Four of these hold up the corners of a vehicle's load deck, in a welded steel tube frame; 80 a year, and one part should fit every corner.

Positions are from the vehicle's centre line and the ground. At the top, at x = 264 and 640 mm high, two tubes cross: one runs lengthwise, the other across the vehicle. At the two front corners the one across runs only outward from there. At the bottom, at x = 202 and 405 mm high, one tube runs across. All are 25.4 mm in diameter, and all three axes meet the part's own axis. Between them, 492 mm high, the notched end of a lengthwise tube is welded to the part's side.

Each corner carries up to 1.75 kN downward on bumps. When the vehicle corners or brakes, 0.6 kN acts sideways at the top, in any direction. Both ends are welded, so treat them as fixed. The frame is powder-coated afterwards.

The joints are 243 mm apart and the part leans by 14.8°, so a straight piece of tube is enough. I use S355, 25.4 mm in diameter with a 2.4 mm wall, sawn and notched.

At the rear the downward load hardly matters: 1.81 kN along the tube on 173 mm² is 10 MPa. At the front no tube ties the left and right tops together, so at worst the strut holds its own lean: 1.75 kN × sin 14.8° × 243 mm / 2 = 54 N m, which adds 59 MPa. The sideways load rules. With both ends fixed, 600 N × 243 mm / 2 = 73 N m, which gives 80 MPa on a section modulus of 913 mm³. All together, a front strut sees up to 149 MPa, well below the 355 MPa at which S355 yields.

The welds have no such reserve against fatigue. From full sideways load one way to full load the other, the stress swings by 160 MPa. A fillet weld round a tube is good for about 45 MPa at two million cycles, so it stands only some 45,000 of these swings. At the front, bumps can add their 10 + 59 = 69 MPa to the swing, and of 229 MPa the weld stands only some 15,000. Check the welds for cracks at least once a year.

The top is notched twice, once for each crossing tube, so it sits up into their corner and can be welded to both. At the front corners no tube runs inward, so the second notch leaves an opening 20 mm wide on the strut's inboard side; left open, nearly 30% of the edge would have nothing to be welded to. A filler closes it there: a piece of the same tube, 20 mm wide and 11.5 mm high, shaped to the lengthwise tube and welded all round, before the frame is coated. Each frame takes two. The program builds it as `filler`, apart from the strut in `result`, because at the rear the crosswise tube takes its place. The bottom has one notch, and its tips stop 5 mm short of the lower tube's axis to keep some thickness for the weld.

The notches follow the lean and are symmetric fore and aft. Turned by half a turn, the same piece fits the other side.

The model, in CadQuery:

```python
"""Strut. The origin is where the axes meet at the top; z runs up along the leaning strut, and x points outward from the vehicle's middle, square to it."""

from math import atan2, cos, degrees, radians, sin
import cadquery as cq

T5 = 4.76
T6 = 6.35
GASKET = 1.5  # in the vehicle's hull; here it only helps to set the lower tube's height
GROUND_CLEARANCE, SKID_T = 203, 6
WALL_H = 200
FLOOR_Z = GROUND_CLEARANCE + SKID_T
WALL_Z = FLOOR_Z + T5
HULL_TOP = WALL_Z + WALL_H + T6
SHELF_Z = HULL_TOP + GASKET
SHELF_TOP = SHELF_Z + T5
TUBE_D, NOTCH_LAND = 25.4, 5
HEAVY_WALL = 2.4  # of inner rails, struts and posts, which carry the payload
CLAMP_H = 21.5
LOW_Z = SHELF_TOP - CLAMP_H
INNER_X = 264
RAIL_Z = 640
STRUT_X = 202
STRUT_LEAN = degrees(atan2(INNER_X - STRUT_X, RAIL_Z - LOW_Z))


def notch(at, way):
    start = cq.Vector(*at) - cq.Vector(*way) * (2 * TUBE_D)
    return cq.Solid.makeCylinder(TUBE_D / 2, 4 * TUBE_D, start, cq.Vector(*way))


Y = (0, 1, 0)
LEANING = (sin(radians(STRUT_LEAN)), 0, cos(radians(STRUT_LEAN)))
STRUT = [(0, 0, 0), (0, 0, -(RAIL_Z - LOW_Z) / LEANING[2])]
ACROSS = (LEANING[2], 0, LEANING[0])  # the vehicle's x as a leaning strut sees it

# A notched tube ends before the axis that it meets, so that its ears keep a land.
strut = (
    cq.Workplane("XY", origin=(0, 0, -NOTCH_LAND))
    .circle(TUBE_D / 2)
    .circle(TUBE_D / 2 - HEAVY_WALL)
    .extrude(STRUT[1][2] + 2 * NOTCH_LAND)
)
for at, way in [(STRUT[0], Y), (STRUT[0], ACROSS), (STRUT[1], ACROSS)]:
    strut = strut.cut(notch(at, way))

result = strut
```
